Every control and socket of a drone pilot's suitcase station sits in this panel; 500 a year. The datum is its centre, y toward the hinge. Case walls leave 505 × 269 mm, with corners of 20 mm radius. It rests on a frame with a 472 × 228 mm opening and M3 threads at (±70, ±125), (±205, ±125), (±244, −90), (±244, 65), and for the lid stays at (±245, 100) and (±245, 116). It takes a 280 × 96 mm keyboard (292 × 80 mm screws), two joysticks (33.6 mm neck, screws on a 36 mm square), four 6 mm toggles, two 7 mm knobs, five 16 mm buttons, four 22 mm data sockets, an 8 mm charge socket, N and SMA sockets, two 13 × 19 mm rockers, a 70 × 36 mm meter, a 60 mm fan (screws on a 50 mm square), a control board (90 × 42 mm screws) and a 28 mm cable grommet. About 50 W of heat must leave from below it. Palms rest on it, and plugs are pushed in.

A flat panel full of holes suits routing: 2 mm phenolic laminate, which insulates the switches and suits snap-in units and panel nuts. At 504 × 268 mm it just clears the case.

The keyboard's window lies in the middle of the front, its edge 6 mm from the frame's opening. The joysticks are 380 mm apart, one per hand, and 46 mm from the frame's sides, where the sheet bends little under a palm. Toggles, knobs and four of the buttons form a row behind the keyboard and sticks. The toggles, about 71 mm from the sticks, are within reach of the thumbs; the buttons, 106 to 126 mm away, take a move of the hand. Sockets and supply switches stand at the rear, the data sockets 22 mm from the opening, so that the frame takes the push of a plug. The display's grommet is at the middle of the hinge side.

Eleven slots on the left and seven over the fan on the right, about 13 cm² each, draw air across the equipment. They also let rain in, so the open station needs shelter. The row of eleven has its centre at x = −134, which leaves a web of 2.6 mm between the slot nearest the meter and the meter's window. With the row 4 mm further right the web would be 0.9 mm, and likely to break out in routing.

CAD program (CadQuery, mm):

```python
"""Control deck."""

import math
import cadquery as cq

CARBON_T = 2
DECK_SCREWS = [(x, y) for x in (-205, -70, 70, 205) for y in (-125, 125)] + [(x, y) for x in (-244, 244) for y in (-90, 65)]
CONTROL_AT = (0, 28)
CONTROL_HOLES = [(x, y) for x in (-45, 45) for y in (-21, 21)]
KEYBOARD_AT, KEYBOARD_SIZE = (0, -60), (280, 96)
KEYBOARD_HOLES = [(x, y) for x in (-146, 146) for y in (-40, 40)]
STICKS = [(-190, -62), (190, -62)]
STICK_HOLES = [(x, y) for x in (-18, 18) for y in (-18, 18)]
PADDLES = [(x, 8) for x in (-202, -175, 175, 202)]
KNOBS = [(x, 12) for x in (-146, 146)]
BUTTONS = [(x, 12) for x in (-114, -88, 88, 114)]
ROCKERS, START_AT, GROMMET_AT = [(x, 92) for x in (-156, -132)], (-108, 92), (0, 97)  # main supply and link; computer start
DATA_SOCKETS = [(x, 92) for x in (46, 76, 106, 136)]  # USB, USB, HDMI, RJ45
METER_AT, METER_SIZE, FAN_AT, FAN_PITCH = (-56, 86), (70, 36), (198, 76), 50
CHARGE_AT, N_AT, SMA_AT = (-175, 92), (-200, 92), (-200, 58)
STAY_X = 235
STAY_FOOT_Y = 108
BRACKET_HOLES = [(-10, -8), (-10, 8)]
SIDES = (-1, 1)


def shifted(points, by):
    return [(x + by[0], y + by[1]) for x, y in points]


FOOT_SCREWS = [(s * (STAY_X - x), STAY_FOOT_Y + y) for s in SIDES for x, y in BRACKET_HOLES]
STICK_SCREWS = [p for stick in STICKS for p in shifted(STICK_HOLES, stick)]
FAN_HOLES = [(s * FAN_PITCH / 2, t * FAN_PITCH / 2) for s in SIDES for t in SIDES]

screws = DECK_SCREWS + FOOT_SCREWS + STICK_SCREWS + shifted(KEYBOARD_HOLES, KEYBOARD_AT) + shifted(CONTROL_HOLES, CONTROL_AT)
# The N socket has a 5/8-24 thread and the SMA socket 1/4-36.
seats = ((screws, 3.4), (shifted(FAN_HOLES, FAN_AT), 5.2), (STICKS, 34), (PADDLES, 6.2), (KNOBS, 7.2), (BUTTONS + [START_AT], 16.2), (DATA_SOCKETS, 22.2), ([CHARGE_AT], 8.2), ([N_AT], 16), ([GROMMET_AT], 28), ([SMA_AT], 6.5))

deck = cq.Workplane("XY").rect(504, 268).extrude(CARBON_T).edges("|Z").fillet(19)
for points, d in seats:
    deck = deck.pushPoints(points).circle(d / 2).cutBlind(CARBON_T)
for points, (length, width) in (([KEYBOARD_AT], KEYBOARD_SIZE), ([METER_AT], METER_SIZE), (ROCKERS, (13, 19))):
    window = cq.Sketch().rect(length + 0.2, width + 0.2).vertices().fillet(1.1).reset()
    deck = deck.pushPoints(points).placeSketch(window).cutBlind(CARBON_T)
for k in range(-3, 4):
    slot_length = round(2 * math.sqrt(28**2 - (7 * k) ** 2))
    deck = deck.pushPoints([(FAN_AT[0], FAN_AT[1] + 7 * k)]).slot2D(slot_length, 4).cutBlind(CARBON_T)
# leaves a web of 2.6 beside the meter's window
deck = deck.pushPoints([(-134 + 8 * k, 52) for k in range(-5, 6)]).slot2D(30, 4, 90).cutBlind(CARBON_T)

result = deck
```
